- Side wall of a robot's turret; it carries the upper arm's drive. 300 a year, indoors.
- Datum: x rearward from the turret axis, z up from the table, y from the arm's middle plane.
- Floor: top at z 34; M4 screws at x -14 and 40, 4 mm dowels at x -2 and 28, all at y 32.
- Rear plate: front face at x 50; M3 at z 54, 88, 122.
- Front cover: inside face at x -26; M3 at z 54, 104.
- Lid, on the outer face: M3 at x -12 and 30, z 112.
- Gearhead: axis x 0, z 147; face at y 36; 25 mm pilot; four M3 on a 35 mm circle, at front, top, rear and bottom, screwed from inside.
- The arm swings past at y 27.
- M4 stop post inside, at x 26.0, z 136.6: 240 N.
- Sensor along x at y 25, z 144.5, face at x 48.5: no metal within 8 mm of its axis from the face forward to x 44.
- Drive torque: 4 N m.

Three neighbours screw into this wall's edges, and that sets its thickness. At 8 mm, an M4 thread on the centre line keeps 2 mm of metal on either side. The inner face then lies at y 28, 1 mm clear of the arm.

The blank is laser-cut from 6061-T6 plate. The gearhead's pilot is bored, and the foot and rear edge are milled from that bore, so the shoulder axis stands true to floor and rear plate. Edge holes are drilled in a jig, with threads 8.5 mm deep.

With only 1 mm to the arm, the gearhead's screw heads must be sunk: 6 mm counterbores, 4 mm deep, leave 4 mm under each head. The drive's 4 N m puts 57 N on each screw.

A notch 8 mm deep in the rear edge, 16 mm high, clears the sensor. The 40 x 56 mm window saves 47 g. Anodising protects the surface.

The model, in CadQuery:

```python
"""Far cheek. It is drawn with its outer face up, then mirrored: in the result the inner face (y 28) is z = 0, and the outer face (y 36) lies below, at z = -8."""

import math
import cadquery as cq


def polar(radius, angle, centre=(0, 0)):
    return (centre[0] + radius * math.cos(math.radians(angle)), centre[1] + radius * math.sin(math.radians(angle)))


def aside(offset, radius):
    """The angle to a point at that radius which stands so far beside a line through the centre."""
    return math.degrees(math.asin(offset / radius))


SHOULDER_Z = 147
UPPER_RANGE = (90, 175)
OVERRUN = 3                     # from the end of a range to its stop post
SHOULDER = (0, SHOULDER_Z)
THICK_PLATE = 8
PITCH = {3: 0.5, 4: 0.7}
CLEAR = {3: 3.4, 4: 4.5}
SLIP = 0.02                     # a spigot or journal is this much smaller than its bore
DOWEL = 4
DOWEL_LEAD_IN = 0.5
GEAR_PILOT = 25
GEAR_PCD = 35
FLOOR_TOP = 34
CHEEK_FRONT, CHEEK_REAR, CHEEK_REAR_TOP = -26, 50, 160
CHEEK_CROWN = [(CHEEK_REAR - 5, CHEEK_REAR_TOP - 4, 5), (4, 166, 4), (-11, 166, 4), (CHEEK_FRONT + 4, 154, 4)]
CHEEK_FOOT_SCREWS = (-14, 40)
CHEEK_DOWELS = (-2, 28)
CHEEK_REAR_SCREWS = (54, 88, 122)
COVER_SCREWS_Z = (54, 104)
LID_SCREWS = [(-12, 112), (30, 112)]
CHEEK_WINDOW_AT, CHEEK_WINDOW = (17, 78), (40, 56, 8)
GEAR_SCREW_SINK = (6, 4)
EDGE_TAP = 8.5
DOWEL_DEPTH = 11.5
CHEEK_EDGE_HOLES = (    # on the middle of the plate's thickness: place, way out, thread
    [((x, FLOOR_TOP), (0, -1), 4) for x in CHEEK_FOOT_SCREWS]
    + [((CHEEK_REAR, z), (1, 0), 3) for z in CHEEK_REAR_SCREWS]
    + [((CHEEK_FRONT, z), (-1, 0), 3) for z in COVER_SCREWS_Z])
SENSOR_ROOM = 8                 # cheek and lug keep this far from a sensor's axis, ahead of its face
HEEL_DROP = 3                   # the heel's lower edge, under the shoulder's axis
BUFFER_D = 12
BUFFER_RADIUS = 28
BLEND = 3
ARM_BUFFER_ANGLE = UPPER_RANGE[0] - 90 - OVERRUN - aside(HEEL_DROP + BUFFER_D / 2, BUFFER_RADIUS)
ARM_BUFFER = polar(BUFFER_RADIUS, ARM_BUFFER_ANGLE, SHOULDER)
REAR_SENSOR_Z = 144.5           # J2; it stays on down to its stop


def outline(arcs):
    """A wire of arcs (x, y, radius) and their common tangents, anticlockwise from a corner; radius 0 is a corner."""
    runs = []
    for (ax, ay, ar), (bx, by, br) in zip(arcs, arcs[1:] + arcs[:1]):
        way = math.atan2(by - ay, bx - ax) - math.asin((br - ar) / math.hypot(bx - ax, by - ay))
        out = (math.sin(way), -math.cos(way))
        runs.append(((ax + out[0] * ar, ay + out[1] * ar), (bx + out[0] * br, by + out[1] * br)))
    wire = cq.Workplane("XY").moveTo(*runs[0][0]).lineTo(*runs[0][1])
    for (start, end), arc in zip(runs[1:], arcs[1:]):
        if arc[2]:
            wire = wire.tangentArcPoint(start, relative=False)
        wire = wire.lineTo(*end)
    return wire.close()


def rounded_block(centre, width, height, radius):
    return (
        cq.Workplane("XY", origin=(*centre, 0))
        .rect(width, height)
        .extrude(THICK_PLATE)
        .edges("|Z")
        .fillet(radius)
    )


def cutter(points):
    """A round tool, from the (radius, z) points of its half section."""
    return cq.Workplane("XZ").polyline(points).close().revolve(360, (0, 0, 0), (0, 1, 0)).val()


def drill_point(d):
    return d / 2 / math.tan(math.radians(59))


def tapped(d, depth):
    """A blind tapped hole below z = 0, with its core hole and the drill's point."""
    core, deep = d - PITCH[d], depth + 3 * PITCH[d]
    return cutter([(0, 0), (d / 2, 0), (d / 2, -depth), (core / 2, -depth), (core / 2, -deep), (0, -deep - drill_point(core))])


def dowel_hole():
    """Blind, reamed to slip on a dowel, with a lead-in."""
    r = (DOWEL + SLIP) / 2
    return cutter([(0, 0), (r + DOWEL_LEAD_IN, 0), (r, -DOWEL_LEAD_IN), (r, -DOWEL_DEPTH), (0, -DOWEL_DEPTH - drill_point(2 * r))])


def facing(point, way):
    return cq.Plane(origin=point, normal=way).location


# x and y are the turret's x and z; the outer face is on top
cheek = (
    outline([(CHEEK_FRONT, FLOOR_TOP, 0), (CHEEK_REAR, FLOOR_TOP, 0), *CHEEK_CROWN])
    .extrude(THICK_PLATE)
    .cut(rounded_block(CHEEK_WINDOW_AT, *CHEEK_WINDOW))
    .cut(rounded_block((CHEEK_REAR, REAR_SENSOR_Z), 2 * SENSOR_ROOM, 2 * SENSOR_ROOM, BLEND))
)
cheek = (
    cheek.faces(">Z").workplane(origin=(0, 0, THICK_PLATE))
    .pushPoints([ARM_BUFFER]).hole(CLEAR[4])
    .faces(">Z").workplane(origin=(0, 0, THICK_PLATE))
    .pushPoints([SHOULDER]).hole(GEAR_PILOT)
    .faces(">Z").workplane(origin=(0, 0, THICK_PLATE))
    .pushPoints(LID_SCREWS).hole(3)
    .faces("<Z").workplane(origin=(*SHOULDER, 0))
    .polarArray(GEAR_PCD / 2, 0, 360, 4)
    .cboreHole(CLEAR[3], *GEAR_SCREW_SINK)
)
for place, way, thread in CHEEK_EDGE_HOLES:
    cheek = cheek.cut(tapped(thread, EDGE_TAP).moved(facing((*place, THICK_PLATE / 2), (*way, 0))))
for x in CHEEK_DOWELS:
    cheek = cheek.cut(dowel_hole().moved(facing((x, FLOOR_TOP, THICK_PLATE / 2), (0, -1, 0))))

result = cheek.mirror("XY")
```
